This nose surrounds the blade of a kiss-cut tool and lands on the film to limit the cut, and an operator adjusts it by hand. Below the tool's 25 mm shoulder, taken as datum, come a plain 16.6 mm neck down to 9.5 mm, an M18 x 1 thread down to 17.5, a 16 mm bush flange to 19.5, an 11 mm clip at 23 and a 6 mm plunger that ends at 35.5, with the blade's M2.5 screw standing 0.7 mm out of its side at 27.5; clip and plunger can rise 3 mm. The 2 mm blade ends at 50 and should stand 2 mm proud as set, or 3.5 mm with the nose right back; an M4 thumbscrew presses on the neck to lock the setting, and 300 noses are needed a year.

At 1 mm a turn, the M18 thread makes a tenth of a turn 0.1 mm of depth, fine enough to set by hand. The nose is turned from 6061 bar and anodised: the bores and thread first, then the tip.

As set, it starts 1.5 mm below the shoulder and ends at 48 mm, so the blade stands 2 mm proud. Screwed back against the shoulder it shows 3.5 mm.

Inside, the thread's 16.9 mm core clears the flange. The 17 mm bore below it clears the clip and the blade's screw, which is still 0.25 mm above the bore's floor with the nose right back. A 6.5 mm bore clears the plunger, with 3 mm under its end. That still leaves 1.5 mm with the nose right back. The last 9.5 mm narrows to 2.5 mm round the blade, which supports the film close to the cut. The tip is 10.5 mm wide with a 1.5 mm radius, so it slides over the film without catching. The thumbscrew's thread sits in the 25 mm collar, over the plain neck, so it can't mark the tool's thread.

The model, in CadQuery:

```python
"""Depth nose as set, tip down; the tool's 25 mm shoulder is at Z = -122.5."""

import cadquery as cq

LEAD_IN = 0.5
SHAFT_D = 6
GUIDE_END = -140
DEPTH_THREAD = 18
NOSE_FLOOR = -153
KISS_NOSE = [(25, -124), (25, -135.5), (22, -135.5), (22, -153.5), (10.5, -159), (10.5, -170.5)]
THUMB_Z = -128
PLUNGER_END = -158
NEEDLE_D = 2
TIP_R = 1.5

top, step, *taper, tip = KISS_NOSE
thread_end = GUIDE_END - 3
nose = (
    cq.Workplane("XZ")
    .moveTo(DEPTH_THREAD / 2, top[1])
    .lineTo(top[0] / 2 - LEAD_IN, top[1])
    .lineTo(top[0] / 2, top[1] - LEAD_IN)
    .lineTo(step[0] / 2, step[1] + LEAD_IN)
    .lineTo(step[0] / 2 - LEAD_IN, step[1])
    .polyline([(d / 2, z) for d, z in taper], includeCurrent=True)
    .lineTo(tip[0] / 2, tip[1] + TIP_R)
    .tangentArcPoint((tip[0] / 2 - TIP_R, tip[1]), relative=False)
    .lineTo((NEEDLE_D + 0.5) / 2, tip[1])
    .lineTo((NEEDLE_D + 0.5) / 2, PLUNGER_END - 3)
    .lineTo((SHAFT_D + 0.5) / 2, PLUNGER_END - 3)
    .lineTo((SHAFT_D + 0.5) / 2, NOSE_FLOOR)
    .lineTo((DEPTH_THREAD - 1) / 2, NOSE_FLOOR)
    .lineTo((DEPTH_THREAD - 1) / 2, thread_end)
    .lineTo(DEPTH_THREAD / 2, thread_end)
    .close()
    .revolve(360, (0, 0, 0), (0, 1, 0))
)
thumb_hole = cq.Workplane("YZ", origin=(top[0] / 2, 0, THUMB_Z)).circle(4 / 2).extrude(-5)

result = nose.cut(thumb_hole)
```
